A 5.5 kW hoist motor at 60 % duty lies inside a rope drum, cooled only by air that a fan drives along it. Its housing, 600 a year, must pass through an opening of 285 mm and leave room for that air. From the drive end's face, the stator's core lies from 5 to 155 mm; it is 165.08 mm across, and its windings stand out 44 mm at each end. End shields locate on 165 mm spigots, 4 mm long, at both ends, 218 mm apart, each held by four M8 screws at radius 97, at 45 degrees to the axes. The motor is carried at its drive end alone. The stator must not turn or creep under 45 N m, even when the housing is warm. The hall's air is dusty.

Heat decides the shape. The section is the same along the whole length, so an aluminium extrusion gives ribs at no extra machining. A casting would have thicker, fewer ribs and would need draft.

There are 32 ribs, 23 mm high, on a 178 mm body: 32 x 2 x 0.023 x 0.218 = 0.32 m², against 0.12 for a plain cylinder. They end at 224 mm, which leaves about 30 mm of air gap in the opening. Four lugs take ribs' places and hold the M8 threads.

The bore is 162 mm as a shoulder behind the stator, and 165 mm where the core shrinks in. The seat's last 31 mm, too deep for the boring bar, are recessed to 165.2 mm from the other end, so 119 mm grip. Warm aluminium loosens that grip. Two 6 mm pin holes go through lugs into the core, and the pins then hold it.

CAD program (CadQuery, mm):

```python
"""Motor housing. Its axis is z; the drive end's face is at z = 118, the other end at z = -100."""

from math import cos, radians, sin
import cadquery as cq

PITCH = {3: 0.5, 4: 0.7, 5: 0.8, 6: 1, 8: 1.25, 10: 1.5, 12: 1.75, 16: 2, 20: 2.5, 36: 4}
LEAD_IN = 0.5
STATOR_D = 165
STACK_Z = (-37, 113)
HOUSING_Z = (-100, 118)
HOUSING_BORE = 162
STATOR_RELIEF = (STATOR_D + 0.2, 31)  # across and long: the far end of the seat, beyond the boring bar's reach, is recessed from behind
HOUSING_D, FIN_D, FINS, HOUSING_SCREW_R = 178, 224, 36, 97
HOUSING_SCREW_ANGLES = (45, 135, 225, 315)
SHIELD_D = 212
SHIELD_SPIGOT = 4
STATOR_PIN = (6, 28)
STATOR_PIN_ANGLES = (45, 225)


def polar(r, *angles):
    return [(r * cos(radians(a)), r * sin(radians(a))) for a in angles]


HOUSING_SCREWS = polar(HOUSING_SCREW_R, *HOUSING_SCREW_ANGLES)


def tap(points, d, depth, z, s):
    """Blind tapped holes, drilled three pitches deeper."""
    face = cq.Workplane("XY", origin=(0, 0, z))
    thread = face.pushPoints(points).circle(d / 2).extrude(-s * depth)
    core = face.pushPoints(points).circle((d - PITCH[d]) / 2).extrude(-s * (depth + 3 * PITCH[d]))
    return thread.union(core)


def radial(d, z, *angles):
    """(point, way in) of holes that run toward the axis."""
    return [((*polar(d / 2, a)[0], z), (*polar(-1, a)[0], 0)) for a in angles]


def housing_corners():
    """The ribbed section: a rib every ten degrees, and four lugs in place of ribs for the shields' screws."""
    root, tip, corners = HOUSING_D / 2, FIN_D / 2, []
    for k in range(FINS):
        angle = 5 + 360 * k / FINS
        lug = angle in HOUSING_SCREW_ANGLES
        rib = [(root, -8), (SHIELD_D / 2 - 2, -8), (SHIELD_D / 2, -5)] if lug else [(root, -2.2), (tip, -1.2)]
        c, s = cos(radians(angle)), sin(radians(angle))
        corners += [(x * c - y * s, x * s + y * c) for x, y in rib + [(x, -y) for x, y in rib[::-1]]]
    return corners


STATOR_PINS = radial(SHIELD_D, sum(STACK_Z) / 2, *STATOR_PIN_ANGLES)

low, high = HOUSING_Z
spigot_floor = low + SHIELD_SPIGOT + 1
relief_end = STACK_Z[0] + STATOR_RELIEF[1]

# The bore's section, from the low end to the drive end, with a lead-in at each mouth
bore = (
    cq.Workplane("XZ")
    .polyline([
        (0, low),
        (STATOR_D / 2 + LEAD_IN, low),
        (STATOR_D / 2, low + LEAD_IN),
        (STATOR_D / 2, spigot_floor),
        (HOUSING_BORE / 2, spigot_floor),
        (HOUSING_BORE / 2, STACK_Z[0]),
        (STATOR_RELIEF[0] / 2, STACK_Z[0]),
        (STATOR_RELIEF[0] / 2, relief_end),
        (STATOR_D / 2, relief_end),
        (STATOR_D / 2, high - LEAD_IN),
        (STATOR_D / 2 + LEAD_IN, high),
        (0, high),
    ])
    .close()
    .revolve(360, (0, 0, 0), (0, 1, 0))
)

housing = (
    cq.Workplane("XY", origin=(0, 0, low))
    .polyline(housing_corners())
    .close()
    .extrude(high - low)
    .cut(bore)
)
for end, s in ((high, 1), (low, -1)):
    housing = housing.cut(tap(HOUSING_SCREWS, 8, 21, end, s))
for at, way in STATOR_PINS:
    pin = cq.Workplane(cq.Plane(origin=at, xDir=(0, 0, 1), normal=way)).circle(STATOR_PIN[0] / 2).extrude(STATOR_PIN[1])
    housing = housing.cut(pin)

result = housing
```
